- Closes one side of an engine bay, lets air through, and keeps fingers off the engine's fan, whose tips pass 35 mm behind it (ISO 13857).
- Lies flat on the outside of a frame rail. Datum: the rail's top, and its rearmost M8 thread for this panel. Lengths run forward.
- M8 fixings: on the rail, 40 mm below its top, at 0, 360 and 735; on a tab at −72, 630 up; on the front grille at 960, 90 and 630 up.
- A post stands at −90 and behind it. A cross beam, level with the rail's top, begins at 810.
- The hood's lower edge, further outboard, is 710 up.
- Must fit left and right. 80 a year.

Fingers decide the slots. For a slot up to 8 mm wide, ISO 13857 asks 20 mm to the danger, and the fan is 35 mm away. So I cut nine slots 8 mm wide and 380 mm long, slanted at 70° and spaced 70 mm apart along the panel, centre to centre.

The panel is a flat sheet with nothing folded, so the same piece turned over serves the other side. Laser-cut mild steel, 3 mm thick and painted, is stiff enough over 1066 × 820 mm with six screws round its edges.

The outline follows the neighbours. The rear edge stops 4 mm ahead of the post. The lower front corner is cut back 15 mm short of the cross beam, and above it the sheet runs on with 12 mm of air over the beam. The top rises 40 mm past the hood's lower edge, which hides the gap, but an arm can still reach in over it. From the top edge it is only some 130 mm to the fan, and ISO 13857 asks 850 mm for a whole arm, so this panel alone doesn't make the fan safe. The fan needs a fixed guard of its own, and I have asked the designer of the cooling pack for it, whose shroud goes round the fan: mesh with openings of at most 8 mm, 20 mm or more from the blades, over all that the shroud and the engine leave open. Between the blades and the engine block there are some 40 mm, so it has room, and this panel stays as it is. The machine must not run before that guard is on. All holes but the tab's are 9 mm, which lets an M8 screw shift by 0.5 mm each way. That is enough for the rail's threads, which are cut in one tube, and for the grille, which is set together with the panel. The tab is welded to a welded post and can stray by 2 mm, so in a 9 mm hole its screw could miss by 1.5 mm. That one hole is therefore 13 mm, which gives 2.5 mm each way, and a washer 24 mm across and 2 mm thick under the screw's head covers it. With the washer, an M8 × 12 screw still reaches 7 mm into the tab.

The model, in build123d:

```python
"""Engine panel."""

from functools import cache
from build123d import *

CLEAR = {3: 3.4, 6: 6.6, 8: 9, 10: 11, 12: 13.5, 16: 17.5, 20: 22}  # ISO 273, medium
MAST_Y = -1610
FOOT_T = 20
LOW_MAST = 200
RAIL_H = 250
RAIL_Z = 520
RAIL_L = 6000
RAIL_TOP = RAIL_Z + RAIL_H
RAIL_Y = MAST_Y + LOW_MAST / 2 + 2 * FOOT_T
NOSE_Y = RAIL_Y + RAIL_L
HOOD_Z = 1480
PANEL_T, PANEL_Y, PANEL_BOLTS, GRILLE_BOLTS = 3, (3634, 4700), (3720, 4080, 4455), (860, 1400)
PANEL_TAB_AT = (PANEL_Y[0] + 14, GRILLE_BOLTS[1])  # a tab on the hood's post holds the panel's rear edge
PANEL_TAB_HOLE = 13  # takes up the welded post's scatter, under a 24 mm washer
PANEL_SLOT_W = 8  # no finger reaches the engine's fan, ISO 13857


def outline(*corners):
    """A flat outline through corners (x, y); a third number rounds that corner."""
    if sum(a[0] * b[1] - a[1] * b[0] for a, b in zip(corners, corners[1:] + corners[:1])) < 0:
        corners = corners[::-1]
    with BuildSketch() as s:
        Polygon(*[c[:2] for c in corners], align=None)
        for x, y, *radius in corners:
            if radius and radius[0]:
                fillet(s.vertices().sort_by_distance((x, y, 0))[0], radius[0])
    return s.sketch


@cache
def make_engine_panel():
    """x runs forward from the rear axle, y up from the ground."""
    (y0, y1), low = PANEL_Y, RAIL_TOP - 70
    with BuildPart() as p:
        with BuildSketch():
            add(outline((y0, low, 10), (NOSE_Y - 15, low, 10), (NOSE_Y - 15, RAIL_TOP + 12, 5), (y1, RAIL_TOP + 12, 10), (y1, HOOD_Z + 40, 10), (y0, HOOD_Z + 40, 10)))
            with Locations((4150, 1180)):
                with GridLocations(70, 0, 9, 1):
                    SlotOverall(380, PANEL_SLOT_W, rotation=70, mode=Mode.SUBTRACT)
        extrude(amount=PANEL_T)
        with Locations(*[(y, RAIL_TOP - 40) for y in PANEL_BOLTS], *[(y1 - 20, z) for z in GRILLE_BOLTS]):
            Hole(CLEAR[8] / 2)
        with Locations(PANEL_TAB_AT):
            Hole(PANEL_TAB_HOLE / 2)
    return p.part


result = make_engine_panel()
```
